- It carries a robot's 1 kg head, turns it, and lets cables through.
- Datum: top face of the servo's horn, height 0; 0 degrees is the front.
- Horn: four M3 threads on a 14 mm circle, at 45 degrees; a 6 mm hub stands 1.8 mm up.
- Ball bearing 30 x 42 x 7, from height 13 to 20.
- Fixed ring round the bearing: top at 17.8, out to 44 mm radius.
- Two stop tabs, radius 20.3 to 27.3, up to height 28.5, with faces at ±54 degrees. The head must stop at ±48.
- Head floor: underside at 32, 2.5 thick, hole 30 at its top and 31.9 below; three ST2.9 x 9.5 tapping screws at 33 mm radius, at 60, 180 and 300 degrees.
- Seven thin wires come down from the head and leave to the rear above the horn.
- Loads: 3.6 N m against a stop, 1.3 N m from the servo, 10 N on the head 112 mm above the bearing.
- 3,000 a year.

Glass-filled nylon is stiff enough for the neck and can be moulded with its flange, bosses and stop in one piece. The bearing seat is turned afterwards to the bearing's fit, and so is the groove below it, which would be an undercut in the mould.

The shaft is a tube with a bore of about 25 mm for the wires. Its 2.5 mm floor bolts to the horn, and a 14 x 7 mm window just above lets the wires out to the rear. The bearing lies between a shoulder and a groove for a spiral ring.

One 7 mm bearing allows some rocking. The three screw bosses therefore reach down from the flange to 0.2 mm above the fixed ring, and land on it after a tilt of 0.2 / 33, or 0.35 degrees, toward a boss, and at most twice that between two.

The stop lug hangs from the flange and spans 6 degrees each side of the front. The hand's 3.6 N m goes from flange to lug and does not pass through the thinner tube below. At the tabs it is 151 N.

The part in build123d (millimetres):

```python
"""Neck shaft. The top face of the servo's horn, height 0 in the brief, lies at z = 253 here; the front is +x."""

import math
from build123d import *

WALL = 2.5
DRAFT = 0.6
PILOT = 2.3
CLEAR = 3.3
BOSS = 6.0
NECK_TOP, NECK_R, NECK_SCREW_R, NECK_SCREWS = 285, 41.3, 33, (60, 180, 300)
BEARING = (30, 42, 7)
BEARING_Z = 266
RING_TOP = 270.8
ROCK_GAP = 0.2
CIRCLIP = (28.6, 3.25, 1.4)  # groove, radial wall and thickness of the spiral ring
STOP_TAB = (20.3, 27.3)
LIMITER = 6
HORN_Z = 253
HORN_PCD = 14
UP, DOWN = (Align.CENTER, Align.CENTER, Align.MIN), (Align.CENTER, Align.CENTER, Align.MAX)
CUT = Mode.SUBTRACT


def sin(angle):
    return math.sin(math.radians(angle))


def cos(angle):
    return math.cos(math.radians(angle))


def tan(angle):
    return math.tan(math.radians(angle))


def polar(r, angle):
    return r * cos(angle), r * sin(angle)


def across(x, y, z):
    """A place whose own z points to the front (+x), and its own y up."""
    return Plane((x, y, z), x_dir=(0, 1, 0), z_dir=(1, 0, 0)).location


def post(d, length, mode=Mode.ADD, draft=DRAFT):
    """A drafted round feature: d across where it starts, wider by its draft after length (up or down)."""
    far = d / 2 + abs(length) * tan(draft)
    Cone(*((d / 2, far) if length > 0 else (far, d / 2)), abs(length), align=UP if length > 0 else DOWN, mode=mode)


def bore(d, length, mode=CUT):
    Cylinder(d / 2, abs(length), align=UP if length > 0 else DOWN, mode=mode)


def revolved(*points):
    return Solid.revolve(Face(Wire.make_polygon([(r, 0, z) for r, z in points])), 360, Axis.Z)


def spun(*points, mode=Mode.ADD):
    """A feature turned about z from its (r, z) corners."""
    add(revolved(*points), mode=mode)


def pilot_pin(d, length):
    return revolved((0, 0), (d / 2 + 0.4, 0), (d / 2, math.copysign(0.5, length)), (d / 2 - abs(length) * tan(DRAFT), length), (0, length))


def pilot(d, length):
    """A cored hole for a screw that cuts its own thread, with its lead-in."""
    add(pilot_pin(d, length), mode=CUT)


r, shoulder, under = BEARING[0] / 2, BEARING_Z + BEARING[2], NECK_TOP - 2.7
with BuildPart() as shaft:
    spun((0, HORN_Z), (r - 0.9, HORN_Z), (r - 0.4, HORN_Z + 0.6), (r - 0.05, BEARING_Z - 1.6), (CIRCLIP[0] / 2, BEARING_Z - 1.6), (CIRCLIP[0] / 2, BEARING_Z), (r, BEARING_Z),
         (r, shoulder), (r + 1.5, shoulder), (r + 1.7, under), (NECK_R, under), (NECK_R, NECK_TOP), (r + 0.8, NECK_TOP),
         (r, NECK_TOP + 2), (r - 2.2, NECK_TOP + 2), (r - 2.7, HORN_Z + WALL), (0, HORN_Z + WALL))
    with Locations([(*polar(NECK_SCREW_R, a), RING_TOP + ROCK_GAP) for a in NECK_SCREWS]):  # the bosses are also the pads that keep the head from rocking
        post(BOSS, under - RING_TOP)
    with Locations([(*polar(NECK_SCREW_R, a), NECK_TOP) for a in NECK_SCREWS]):
        pilot(PILOT, -12)
    with BuildSketch(Plane.XY.offset(under)):  # limiter
        Polygon(polar(r + 1, -LIMITER), polar(STOP_TAB[1], -LIMITER), polar(STOP_TAB[1], LIMITER), polar(r + 1, LIMITER), align=None)
    extrude(amount=-5.8)
    with Locations((0, 0, HORN_Z)):
        with PolarLocations(HORN_PCD / 2, 4, 45):
            bore(CLEAR, WALL)
        bore(6.2, WALL)
    with Locations(across(-r, 0, HORN_Z + WALL + 3.5)):  # the cables leave here
        Box(14, 7, 12, mode=CUT)

result = shaft.part
```
